The chain cover on the side of a drive module is split, so that its lower half, the pan, can drop straight down behind a bumper. Design the pan's outer face.

Datum: the drive axle. The upper cover is finished. Its outline is a 96 mm radius about the axle, with straight flanks running up to a 70 mm radius centred 335 mm higher. It is 1.5 mm sheet and ends 8 mm above the axle. The inner side of its face lies 4.5 mm beyond the end of the turning axle. The chain on its wheel reaches 83.3 mm from the axle.

Rain and mud run down the cover and must not enter at the joint. The pan's side band will be made to your outline. Build 300 a year.

Water runs downward, so the upper cover has to lap over the pan from outside. The pan's face therefore follows the cover's outline, set in by 1.8 mm: 1.5 mm for the cover's wall and 0.3 mm of play, so that it still slides down freely.

The plate ends 20 mm above the axle, which gives a 12 mm lap. Below, it is an arc of 94.2 mm radius about the axle. With a 1.5 mm side band inside that, the chain keeps about 9 mm of room.

Depth is tighter. Of the 4.5 mm between the axle's end and the cover's face, 0.3 mm goes to play and 1.5 mm to this plate, which leaves 2.7 mm. Thicker sheet would eat into that. I laser-cut it flat from 1.5 mm S355 for its resistance to dents from stones.

CAD program (CadQuery, mm):

```python
"""Pan face. The drive axle runs along y through x = 588, z = 300; z is up, and y = 0 is the middle of the sheet."""

import math
import cadquery as cq

SHEET = 1.5  # covers
SPROCKET_X, AXLE_Z = 588, 300
COVER_TOP = 635
COVER_TOP_R = 70
COVER_R = 96
COVER_SPLIT, PAN_LAP, PAN_INSET = 308, 12, SHEET + 0.3  # the chain cover parts behind the bumper


def polar(r, angle, centre=(0, 0)):
    return centre[0] + r * math.cos(math.radians(angle)), centre[1] + r * math.sin(math.radians(angle))


t = SHEET
z1 = COVER_SPLIT + PAN_LAP

axle = (SPROCKET_X, AXLE_Z)
r = COVER_R - PAN_INSET
lean = math.asin((COVER_R - COVER_TOP_R) / (COVER_TOP - AXLE_Z))  # of the straight sides, from upright
meet = math.degrees(lean)
top_half_width = (r - (z1 - AXLE_Z) * math.sin(lean)) / math.cos(lean)

result = (
    cq.Workplane("XZ")
    .moveTo(SPROCKET_X + top_half_width, z1)
    .lineTo(*polar(r, meet, axle))
    .threePointArc(polar(r, -90, axle), polar(r, 180 - meet, axle))
    .lineTo(SPROCKET_X - top_half_width, z1)
    .close()
    .extrude(t / 2, both=True)
)
```
